The inner joint's housing turns with the differential and drives six 18 mm balls on a 54 mm circle, passing 800 N·m (8.6 kN a ball) while the balls move 32 mm inward and 23 mm outward; 20,000 are needed a year. From the ball plane at rest, with outward positive, it must meet these neighbours: an 81 mm boot bore with a 2 × 0.8 mm bead at 25 mm, a stop ring of 2.5 mm wire and 71 mm mean diameter at 29 mm, a 55 mm oil seal at −61 mm, a pressed-on sensor ring of 35.94 mm bore from −80 to −72 mm, a side gear with a JIS D 2001 26 × 24 × 1 spline from −112 to −128 mm, and a 1.4 mm wire clip at −129 mm that must close into the gear's 24 mm bore. A ball cage with a 63.94 mm sphere slides inside, its end 15 mm behind the balls and level with the end of the half shaft's bar, and splines cannot be rolled.

I forge housing and stem in one piece of C45, then harden tracks, spline, journal and seats by induction. The balls move straight, so the six tracks are straight too and can be milled from the mouth. Their pointed-arch section touches each ball on its flanks. The 64 mm bore between them is ground to guide the cage.

The tracks reach 36.1 mm from the axis, which leaves over 4 mm of wall, and 3.6 mm under the boot's bead groove. The floor stops the cage at 32 mm of inward travel. It is dished 2 mm in the middle to clear the bar's end, and the tracks end 1 mm past the balls.

The stem's spline is 23.6 mm at the root: 16 × 800,000/(π × 23.6³) = 310 MPa. It is hobbed, and the teeth run out into a 26 mm journal. That carries 232 MPa, and normalised C45 yields in shear at about 176 MPa, so the hardening must run on through it to the sensor seat. The seal land and the sensor seat are ground, so each ends in a small undercut. The clip's groove lies beyond the gear, out of the torque path.

CAD program (CadQuery, mm):

```python
"""Cup, from its mouth: Z = 0 lies 33 mm outward of the ball plane at rest, and +Z points outward."""

from math import acos, cos, pi, radians, sin, sqrt, tan
import cadquery as cq

BALLS, BALL_R = 6, 9
TRACK_PLAY = 0.015
MODULE, FLANK, SHIFT = 1, 20, 0.8
DIFF_TEETH = 24
HOB_R = 21  # the run-out of the stem's teeth is a hob's, and longer than a rolled one
CENTRE_HOLE = 3  # depth, at the stem's tip
PLUNGE_PITCH_R = 27
PLUNGE_ARCH = (1.08 * BALL_R, 35)
BORE_R = 32
CUP_R, CUP_BACK, CUP_STEP_Z, CUP_STEP = 40.5, -86, -66, 0.2
TRACK_END, CUP_FLOOR, FLOOR_FILLET, DISH_R, DISH_Z = -75, -80, 1.5, 25, -82
SEAL_R, SEAL_Z = 27.5, (-99, -90)  # land for the differential's oil seal
SENSOR_Z = (-113, -105)
SENSOR_R = 24
SENSOR_SEAT_R = 18
UNDERCUT_W, UNDERCUT_H = 1.2, 0.3  # where the ground lands end
JOURNAL_R, CUP_TIP, DIFF_SPLINE_END, STEM_CLIP_Z = 13, -169, -144.5, -162
STEM_GROOVE_R = 10.55
STOP_RING, STOP_RING_Z, COUNTERBORE_R = (2.5, 35.5, 15), -4, 36.2
CLIP_GROOVE_W, STOP_GROOVE_W = 1.5, 2.7
NOSE_STEP = 0.3  # the teeth are so much lower where a clip is pushed over them
CUP_BAND_Z = -8
BEAD_W, BEAD_H = 2, 0.8


def tip_r(teeth):
    return MODULE * (teeth / 2 + SHIFT + 0.1)


def root_r(teeth):
    return MODULE * (teeth / 2 + SHIFT - 1)


def polar(r, angle):
    return r * cos(angle), r * sin(angle)


def bead(r, z):
    """The groove of a boot seat, and the bead that lies in it."""
    floor, rim = BEAD_W / 2, BEAD_W / 2 + 1.5 * BEAD_H
    return [(r, z - rim), (r - BEAD_H, z - floor), (r - BEAD_H, z + floor), (r, z + rim)]


def draw(workplane, contour):
    """A closed contour; a point's third number is the radius of the arc that leads to it."""
    sketch = workplane.moveTo(*contour[0])
    for x, y, *arc in contour[1:]:
        sketch = sketch.radiusArc((x, y), -arc[0]) if arc else sketch.lineTo(x, y)
    return sketch.close()


def revolved(contour):
    return draw(cq.Workplane("XZ"), contour).revolve(360, (0, 0, 0), (0, 1, 0))


def groove(r0, r1, z, width):
    return revolved([(r0, z - width / 2), (r1, z - width / 2), (r1, z + width / 2), (r0, z + width / 2)])


def around(tool, count):
    """Copies of a tool, evenly spaced about Z."""
    return cq.Compound.makeCompound(
        [tool.val().rotate(cq.Vector(0, 0, 0), cq.Vector(0, 0, 1), 360 * k / count) for k in range(count)]
    )


def gap_outline(teeth):
    """The gap on +X between two involute teeth."""
    inner_r, outer_r = root_r(teeth), tip_r(teeth) + 0.7
    pitch_r = MODULE * teeth / 2
    base_r = pitch_r * cos(radians(FLANK))
    curve = sqrt(((inner_r + outer_r) / 2) ** 2 - base_r**2)
    thickness = MODULE * (pi / 2 + 2 * SHIFT * tan(radians(FLANK)))
    involute = lambda r: tan(acos(base_r / r)) - acos(base_r / r)
    half = lambda r: pi / teeth - (thickness / (2 * pitch_r) + involute(pitch_r) - involute(r))
    return [
        polar(outer_r, -half(outer_r)),
        (*polar(inner_r, -half(inner_r)), curve),
        (*polar(inner_r, half(inner_r)), inner_r),
        (*polar(outer_r, half(outer_r)), curve),
    ]


def spline_gap(teeth, z0, z1):
    """One gap of a spline from z0 to z1, with the hob's run-out beyond z1."""
    outline = gap_outline(teeth)
    end = cq.Workplane("XY", origin=(0, 0, z1))
    hob_x = root_r(teeth) + HOB_R
    run_out = draw(end, outline).revolve(25, (hob_x, 0, 0), (hob_x, 1, 0))
    return draw(end, outline).extrude(z0 - z1).union(run_out)


def centred_end(z, way):
    """An end face with its centre hole, from the axis outward."""
    return [(0, z + way * CENTRE_HOLE), (CENTRE_HOLE * tan(radians(30)), z)]


DIFF_R = tip_r(DIFF_TEETH)


def flank_centre(flank_r, contact):
    return polar(flank_r - BALL_R - TRACK_PLAY, radians(contact))


def track_section(arch, r):
    """The pointed arch round a ball at radius r."""
    flank_r = arch[0]
    back, side = flank_centre(*arch)
    x, reach = r - back, sqrt(flank_r**2 - side**2)
    return (
        cq.Workplane("XY")
        .moveTo(x - reach, 0)
        .threePointArc((x, side - flank_r), (x + reach, 0))
        .threePointArc((x, flank_r - side), (x - reach, 0))
        .close()
    )


def nose(r, tip, clip_z, way):
    """A splined end, from its face to the groove of its clip."""
    return [(r - 1.5, tip), (r - NOSE_STEP, tip + way * (1.5 - NOSE_STEP)), (r - NOSE_STEP, clip_z - way * NOSE_STEP), (r, clip_z)]


CUP_STEM = [*nose(DIFF_R, CUP_TIP, STEM_CLIP_Z, 1), (DIFF_R, DIFF_SPLINE_END + 4), (JOURNAL_R, DIFF_SPLINE_END + 4.5),
            (JOURNAL_R, SENSOR_Z[0] - 2), (JOURNAL_R + 2, SENSOR_Z[0], -2),
            (SENSOR_SEAT_R - 0.5, SENSOR_Z[0]), (SENSOR_SEAT_R, SENSOR_Z[0] + 1), (SENSOR_SEAT_R, SENSOR_Z[1]),
            (SENSOR_R - 1, SENSOR_Z[1]), (SENSOR_R + 0.5, SEAL_Z[0] - 3), (SEAL_R - 0.7, SEAL_Z[0] - 1), (SEAL_R, SEAL_Z[0] + 1), (SEAL_R, SEAL_Z[1]),
            (CUP_R - 1.7, CUP_BACK - 0.5), (CUP_R - CUP_STEP, CUP_BACK + 1.5, 2), (CUP_R - CUP_STEP, CUP_STEP_Z - 0.5), (CUP_R, CUP_STEP_Z)]
CUP_RIM = [*bead(CUP_R, CUP_BAND_Z), (CUP_R, -0.8), (CUP_R - 0.8, 0)]
STOP_GROOVE_R, STOP_GROOVE_END = STOP_RING[1] + STOP_RING[0] / 2, STOP_RING_Z - STOP_GROOVE_W / 2
DISH = [(DISH_R - 3, DISH_Z), (0, DISH_Z)]
CUP_CAVITY = [(COUNTERBORE_R + 0.5, 0), (COUNTERBORE_R, -1), (COUNTERBORE_R, STOP_GROOVE_END), (BORE_R + 1, STOP_GROOVE_END),
              (BORE_R, STOP_GROOVE_END - 2), (BORE_R, CUP_FLOOR + FLOOR_FILLET), (BORE_R - FLOOR_FILLET, CUP_FLOOR, -FLOOR_FILLET), (DISH_R, CUP_FLOOR), *DISH]
UNDERCUTS = [(r - UNDERCUT_H, z - UNDERCUT_W / 2) for r, z in ((SENSOR_SEAT_R, SENSOR_Z[1]), (SEAL_R, SEAL_Z[1]))]

cup = revolved([*centred_end(CUP_TIP, 1), *CUP_STEM, *CUP_RIM, *CUP_CAVITY])
cup = cup.cut(groove(BORE_R, STOP_GROOVE_R, STOP_RING_Z, STOP_GROOVE_W))
cup = cup.cut(groove(STEM_GROOVE_R, JOURNAL_R, STEM_CLIP_Z, CLIP_GROOVE_W))
for r, z in UNDERCUTS:
    cup = cup.cut(groove(r, r + 1, z, UNDERCUT_W))
cup = cup.cut(around(track_section(PLUNGE_ARCH, PLUNGE_PITCH_R).extrude(TRACK_END), BALLS))
cup = cup.cut(around(spline_gap(DIFF_TEETH, CUP_TIP, DIFF_SPLINE_END), DIFF_TEETH))

result = cup
```
